This body holds together one large joint of a rover's arm. Depths are behind the gear's output face.

- Gear: flange 190 across, seated at 20; body 160 across, down to 48. Sixteen M6 on a 178 circle, none within 30° of the side pad.
- Motor stator: 115 across, from 57 to 82; windings 6.5 longer at each end.
- Bearing 25 × 37 × 7 and brake 88 across, both starting at 102.5; the brake has three M3 on a 48 circle. Motor leads must reach the rear.
- Rear cover: 150 across, at 104, three M3 on a 138 circle.
- Side pad, 84 from the axis, centred at 76: six M8, in three rows 18 apart and 44 wide, and two 10 mm pins 72 apart, across the joint's axis. An 8 mm cable enters at its centre and runs to the rear.
- Up to 1,140 N m, which may also twist the pad.
- Outdoors; six a year.

Gear, motor, bearing and brake share one axis, so their seats should come from one lathe job. I turn the body from 6061-T6, 192 mm across, just over the gear's flange. One flat is then milled for the side pad.

That flat lies 26.5 mm outside the stator's bore, which leaves room for M8 threads 18 mm deep and their drill points. The rearmost row runs into the 12 mm floor.

If the full 1,140 N m twists the pad, two pins 72 mm apart each take 15.8 kN. Over 10 mm of a 10 mm pin that is 158 MPa on the aluminium, which 6061-T6 bears, so the screws needn't take the twist. Torque about the joint's own axis tips the pad instead, and pulls on three screws, 44 mm from the other three: 8.6 kN each. M8 screws of class 12.9, tightened to 25 kN, hold that. The pin holes are reamed.

A groove 10 mm wide and 20 deep brings the cable from the pad to the rear, and two holes in the floor pass the motor's leads. The groove's outer 9 mm lies outside the rear cover, and left open it would let rain run in to the brake. So once the cable is in, and before the cover goes on, the last 10 mm of the groove is filled with silicone sealant over its whole width and depth, flush with the rear face. I choose a neutral-cure silicone, as the acetic kind gives off acid that would corrode the brake. Whoever changes the cable cuts the filling out and renews it. The brake centres in a recess 1.5 mm deep. The body is anodised.

CAD program (CadQuery, mm):

```python
"""Large housing."""

import math
import cadquery as cq

PITCH = {3: 0.5, 6: 1, 8: 1.25}  # ISO 261 coarse


def polar(radius, degrees):
    return radius * math.cos(math.radians(degrees)), radius * math.sin(math.radians(degrees))


def drill(mouths, corners):
    """Turned cutters through corners (r, z), one at each mouth."""
    tool = cq.Workplane("XZ").polyline(corners).close().revolve(360, (0, 0, 0), (0, 1, 0)).val()
    return mouths.eachpoint(lambda place: tool.moved(place), True)


def tap(mouths, size, depth):
    """Blind tapped holes: the thread, and the tap drill three pitches deeper."""
    core, end = (size - PITCH[size]) / 2, depth + 3 * PITCH[size]
    return drill(mouths, [(0, 0), (size / 2, 0), (size / 2, -depth), (core, -depth), (core, -end), (0, -end - 0.6 * core)])


def ream(mouths, d, depth):
    """Blind dowel holes: the reamed length, and the drill's point under it."""
    core, end = d / 2 - 0.15, depth + 0.5
    return drill(mouths, [(0, 0), (d / 2, 0), (d / 2, -depth), (core, -depth), (core, -end), (0, -end - 0.6 * core)])


od, flat, pad_z, pad_screw = 192, 84, -76, 8
back, web, body_d, body_z, stator_z = -104, 12, 160, -48, -82
lead_r, lead_d = 49, 7
flange_pcd, flange_screw = 178, 6
flange_angles = range(30, 331, 20)
cap_d, groove = 150, 20
motor_od, motor_rim = 115, 2.8
brake_od, brake_pcd = 88, 48
ARM_BEARING = (25, 37, 7)
BRAKE_RECESS = 1.5
PAD_PIN_D = 10
PAD_PIN_PCD = 72

stator, front, floor, recess, seat = motor_od / 2, -20, back + web, back + BRAKE_RECESS, ARM_BEARING[1] / 2 - 0.005
brake_r, body_r, stator_r = brake_od / 2 + 0.03, body_d / 2 + 0.02, stator + 0.025

housing = (
    cq.Workplane("XZ")
    .polyline([
        (16.5, recess + ARM_BEARING[2]),
        (seat, recess + ARM_BEARING[2]),
        (seat, recess + 0.3), (seat + 0.3, recess),
        (brake_r, recess),
        (brake_r, back + 0.3), (brake_r + 0.3, back),
        (od / 2 - 3, back), (od / 2, back + 3),
        (od / 2, front - 2), (od / 2 - 2, front),
        (body_r + 0.5, front), (body_r, front - 0.5),
        (body_r, body_z - 1),
        (stator_r + 0.3, body_z - 1), (stator_r, body_z - 1.3),
        (stator_r, stator_z),
        (stator - motor_rim, stator_z),
        (stator - motor_rim, floor),
        (16.5, floor),
    ])
    .close()
    .revolve(360, (0, 0, 0), (0, 1, 0))
)
housing = housing.cut(cq.Workplane("YZ", origin=(flat, 0, back / 2)).rect(2 * od, -back).extrude(od - flat))

# the cable's groove, from the pad to the cap; its last 10 mm is filled with sealant round the cable
housing = housing.cut(
    cq.Workplane("YZ", origin=(flat, 0, back)).slot2D(2 * (pad_z - back) + 10, 10, 90).extrude(-groove)
)

# Two pins take the twist on the side pad; they lie across the joint's axis.
pad = cq.Workplane("YZ", origin=(flat, 0, pad_z))
housing = housing.cut(tap(pad.rarray(44, 18, 2, 3), pad_screw, 18))
housing = housing.cut(ream(pad.pushPoints([(-PAD_PIN_PCD / 2, 0), (PAD_PIN_PCD / 2, 0)]), PAD_PIN_D, 12))

flange_screws = cq.Workplane("XY", origin=(0, 0, front)).pushPoints([polar(flange_pcd / 2, angle) for angle in flange_angles])
housing = housing.cut(tap(flange_screws, flange_screw, 2 * flange_screw + 1))

cap_screws = cq.Workplane(cq.Plane((0, 0, back), (1, 0, 0), (0, 0, -1))).polarArray((cap_d - 12) / 2, 60, 360, 3)
housing = housing.cut(tap(cap_screws, 3, 8))

housing = housing.cut(
    cq.Workplane("XY", origin=(0, 0, recess)).polarArray(brake_pcd / 2, 0, 360, 3).circle(3 / 2).extrude(floor - recess)
)
web_plane = cq.Workplane("XY", origin=(0, 0, back))
housing = housing.cut(web_plane.pushPoints([(0, -lead_r)]).circle(lead_d / 2).extrude(web))  # the phases in their sleeve
housing = housing.cut(web_plane.pushPoints([polar(lead_r, -150)]).circle(4 / 2).extrude(web))  # the Hall lines

result = housing
```
